This fitting carries the wrist pivot at the end of a robot's tubular forearm. The pivot axis is the datum; the tube's centreline crosses it at right angles.

- Tube: 15 mm square outside, 12 mm inside, ending 140 mm before the pivot. Its outer wall has 3.4 mm holes 10 and 30 mm from that end.
- Pivot: two flanged ball bearings, 5 x 13 x 4 mm with flanges 15 x 1 mm, fitted from both sides and centred on the tube's centreline. A screw clamps their inner rings, which touch each other, so nothing else may take that clamping force.
- A 5 mm air hose is tied on 115 mm before the pivot.
- Load: 38 N along the pivot axis, or 19 N down, if a hand stops the arm.
- Indoors, 20 a year.

The bearings set the eye's thickness. Behind their flanges the two leave 2 x (4 - 1) = 6 mm. The eye is 5.6 mm thick, so the inner rings meet first and the screw cannot load the balls. Its bore is 12.99 mm for a light press fit, in a 9.5 mm radius.

The part is milled from 6061-T6 flat bar in two set-ups. At the other end a tongue, 11.7 mm square and 40 mm long, is bonded into the tube and held by two M3 screws. Two 4 mm holes drilled at its root clear the inner corners, so the tube's end can reach the shoulder.

Between them runs a shank 10 mm wide and 9 mm thick, which also takes the hose tie. The worst stress is where the shoulder has tapered down to it: 38 N x 128 mm / 135 mm³ = 36 MPa.

The part in FreeCAD (millimetres):

```python
"""Forearm end. x runs along the tube's centreline from the elbow, so the pivot axis is at x = 610, parallel to z."""

import math
import FreeCAD as App
import Part
from FreeCAD import Vector

SEAT_GRIP = 0.02  # bearing seats are N7: this much under the outer ring

FORE_L = 610
PIVOT_BEARING = (5, 13, 4)  # F695
PIVOT_FLANGE = (15, 1)
FLANGE_PLAY = 0.4  # every seat is this much shorter than the span of its two flanges, so that a screw clamps only inner rings
PIVOT_SEAT = PIVOT_BEARING[1] - SEAT_GRIP / 2  # small rings take half the grip: stock undersize reamers
TUBE_W = 15
TUBE_T = 1.5
TUBE_TO = 470
TONGUE_L = 40
TUBE_SCREWS = (10, 30)
END_COLLAR = 4
EYE_R = 9.5
EYE_FLAT = 11
EYE_SHANK = 9
EYE_T = 2 * (PIVOT_BEARING[2] - PIVOT_FLANGE[1]) - FLANGE_PLAY


def block(x, y, z):
    """A box between two values on each axis."""
    return Part.makeBox(abs(x[1] - x[0]), abs(y[1] - y[0]), abs(z[1] - z[0]), Vector(min(x), min(y), min(z)))


def boss(points, d, z):
    """Cylinders between two heights."""
    return [Part.makeCylinder(d / 2, abs(z[1] - z[0]), Vector(x, y, min(z))) for x, y in points]


TONGUE = (TUBE_W - 2 * TUBE_T - 0.3) / 2  # it enters the tightest raw tube; epoxy fills the play
RELIEF_D, RELIEF_Y = 4, TONGUE + 0.5  # drilled corners let the tube up to its shoulder

w = TUBE_W / 2

# The eye's flanks touch its round and a circle of radius 5, 24 back along the shank
way = math.acos((5 - EYE_R) / 24)
touch_x, touch_y = FORE_L + EYE_R * math.cos(way), EYE_R * math.sin(way)
flank_x = FORE_L + (EYE_R - 5 * math.sin(way)) / math.cos(way)  # where the flanks leave the shank

side = [(touch_x, touch_y), (flank_x, 5), (TUBE_TO + 12, 5), (TUBE_TO + END_COLLAR, w), (TUBE_TO, w)]
points = side + [(x, -y) for x, y in reversed(side)]
flanks = Part.makePolygon([Vector(x, y, -TONGUE) for x, y in points])
eye = Part.Arc(
    Vector(touch_x, -touch_y, -TONGUE),
    Vector(FORE_L + EYE_R, 0, -TONGUE),
    Vector(touch_x, touch_y, -TONGUE),
).toShape()
end = Part.Face(Part.Wire(flanks.Edges + [eye])).extrude(Vector(0, 0, 2 * TONGUE))

for s in (-1, 1):
    end = end.cut(block((TUBE_TO + END_COLLAR, FORE_L + 12), (-12, 12), (s * EYE_SHANK / 2, s * w)))
    end = end.cut(block((FORE_L - EYE_FLAT, FORE_L + 12), (-12, 12), (s * EYE_T / 2, s * w)))

tongue = block((TUBE_TO - TONGUE_L, TUBE_TO), (-TONGUE, TONGUE), (-TONGUE, TONGUE))
tongue = tongue.cut(boss([(TUBE_TO - RELIEF_D / 2, y) for y in (-RELIEF_Y, RELIEF_Y)], RELIEF_D, (-w, w)))

end = end.fuse(tongue).removeSplitter()
end = end.cut(boss([(FORE_L, 0)], PIVOT_SEAT, (-w, w)))
end = end.cut(boss([(TUBE_TO - x, 0) for x in TUBE_SCREWS], 3, (-w, w)))

result = end
Part.show(result)
```
